Fifty-four of these sheets make the 27 mm stator of a two-phase stepper motor.

1. The rotor is 26 mm across with 50 teeth, and runs with 0.08 mm of air. A full step is 1.8°.
2. Each phase has four coils, 33 turns of 0.4 mm wire, laid in from the bore over slot liners 0.8 mm thick.
3. Four M3 ties pass through on a 31 mm square. The outside is a 42 mm square frame.
4. End caps centre themselves in the bore. The rear one has four sinks, 2 mm wide and 0.5 mm deep, for the last sheet's pegs.
5. The stack must hold together by itself for winding, before the ties go in, and must stay square although strip varies in thickness.
6. Field frequency reaches 833 Hz; the winding reaches about 120 °C.
7. 540,000 sheets a year.

Eight poles, each with six teeth at the rotor's pitch of 7.2°, give the step. The poles stand 45° apart, which is 6.25 tooth pitches, so each is a quarter pitch off the last: 1.8°.

The sheet is stamped from 0.5 mm M400-50A. The pole necks are 3.4 mm wide, and their flux splits two ways, so the yoke needs 1.7 mm. It has 2.7 mm behind the slots at the flats, and still 1.9 mm under the edge notch. Slot mouths of 1.4 mm let the wire in.

Four half-sheared pegs, 0.25 mm high and 0.02 mm tight, clinch each sheet to the next without glue. They repeat every 90°, so the die can turn each sheet a quarter and even out the strip's thickness. The single notch then appears on each side at every fourth sheet, which shows that the turning worked. The 3.2 mm tie holes only clear; the bore does the centring. For that, and for an even 0.08 mm of air, it is honed in the finished stack. The die therefore punches the bore to 26.11 mm, and the hone takes it to 26.16 mm. A sheet punched at 26.16 mm would leave no stock: honing 0.05 mm off it would widen the air to 0.105 mm. The gaps between the teeth are 0.6 mm deep from the honed bore.

The model, in build123d:

```python
"""Stator lamination."""

import math
from build123d import *

FRAME = 42  # NEMA 17
BOLT_SQUARE = 31
SHEET = 0.5
STATOR_CORNER, STATOR_CORNER_R = 6.6, 4
MARK_AT, MARK_W, MARK_DEEP = 3, 1, 0.8  # one notch a sheet; each sheet lies a quarter turn on
POLES, POLE_TEETH = 8, 6
POLE_W, YOKE_AT = 3.4, 18.3
SHOE_AT, SHOE_TIP_R = 14.6, 14.3  # back of the pole shoe at the pole and at its tip
SLOT_MOUTH = 1.4
TOOTH_GAP, TOOTH_DEEP = 0.95, 0.6
TIE_HOLE = 3.2
LOCK_D, LOCK_H, LOCK_TIGHT = 1.5, 0.25, 0.02  # interlocks: four half-sheared pegs on each sheet are clinched in the pits of the next
STATOR_LOCK_AT, ROTOR_LOCK_AT = (18.3, 11.3), (5, 5)
ROTOR_D, ROTOR_TEETH, AIR_GAP = 26, 50, 0.08
HONE_STOCK = 0.05  # on the stamped bore's diameter; it comes off in the finished stack
HALF = FRAME / 2
BORE_D = ROTOR_D + 2 * AIR_GAP  # honed
TOOTH_PITCH, POLE_PITCH = 360 / ROTOR_TEETH, 360 / POLES
ON_BASE = (Align.CENTER, Align.CENTER, Align.MIN)


def slope(degrees):
    return math.tan(math.radians(degrees))


def turned(point, degrees):
    c, s = math.cos(math.radians(degrees)), math.sin(math.radians(degrees))
    return (point[0] * c - point[1] * s, point[0] * s + point[1] * c)


def row(count, pitch):
    return [(k - (count - 1) / 2) * pitch for k in range(count)]


STATOR_LOCKS, ROTOR_LOCKS = ([turned(place, 90 * k) for k in range(4)] for place in (STATOR_LOCK_AT, ROTOR_LOCK_AT))


def square(size, corner, radius=0, z=0):
    """The frame's outline: a square with cut corners."""
    with BuildSketch(Plane.XY.offset(z)) as outline:
        Rectangle(size, size)
        chamfer(outline.vertices(), corner)
        if radius:
            fillet(outline.vertices(), radius)
    return outline.sketch


def slot_points(inset=0, mouth=SLOT_MOUTH, fill=0):
    """The winding slot between the pole on +x and the next, with its mouth to the bore; moved in by inset, its outer corner filled by fill."""
    half, yoke = POLE_PITCH / 2, YOKE_AT - inset
    tip = Vector(*turned((SHOE_TIP_R, -SLOT_MOUTH / 2), half))
    back = (tip - Vector(SHOE_AT, POLE_W / 2)).normalized()
    start = Vector(SHOE_AT + inset * back.Y, POLE_W / 2 - inset * back.X)
    root = start + back * ((POLE_W / 2 + inset - start.Y) / back.Y)
    across = Vector(*turned((0, -1), half))
    lip = start + back * ((mouth / 2 - start.dot(across)) / back.dot(across))
    side = [turned((BORE_D / 2 - 1, -mouth / 2), half), (lip.X, lip.Y), (root.X, root.Y), (yoke, root.Y)]
    corner = [(yoke, yoke * slope(half))]
    if fill:
        side += [(yoke, yoke * slope(half) - fill)]
        corner = [turned((yoke / math.cos(math.radians(half)) - fill, 0), half)]
    return side + corner + [turned((x, -y), POLE_PITCH) for x, y in reversed(side)]


STATOR_GAPS = [POLE_PITCH * k + a for k in range(POLES) for a in row(POLE_TEETH - 1, TOOTH_PITCH)]
STATOR_GAP_R = BORE_D / 2 + TOOTH_DEEP - TOOTH_GAP / 2

with BuildPart() as sheet:
    with BuildSketch():
        add(square(FRAME, STATOR_CORNER, STATOR_CORNER_R))
        Circle((BORE_D - HONE_STOCK) / 2, mode=Mode.SUBTRACT)
        with PolarLocations(0, POLES):
            Polygon(*slot_points(), align=None, mode=Mode.SUBTRACT)
        with Locations(*[Rot(0, 0, a) * Pos(STATOR_GAP_R - TOOTH_DEEP / 2, 0) for a in STATOR_GAPS]):
            SlotCenterToCenter(TOOTH_DEEP, TOOTH_GAP, mode=Mode.SUBTRACT)
        with GridLocations(BOLT_SQUARE, BOLT_SQUARE, 2, 2):
            Circle(TIE_HOLE / 2, mode=Mode.SUBTRACT)
        with Locations((HALF, MARK_AT)):
            SlotOverall(2 * MARK_DEEP, MARK_W, mode=Mode.SUBTRACT)
    extrude(amount=SHEET)
    with Locations(*STATOR_LOCKS):
        Cylinder(LOCK_D / 2, LOCK_H, align=ON_BASE, mode=Mode.SUBTRACT)
        with Locations((0, 0, SHEET)):
            Cylinder((LOCK_D + LOCK_TIGHT) / 2, LOCK_H, align=ON_BASE)

result = sheet.part
```
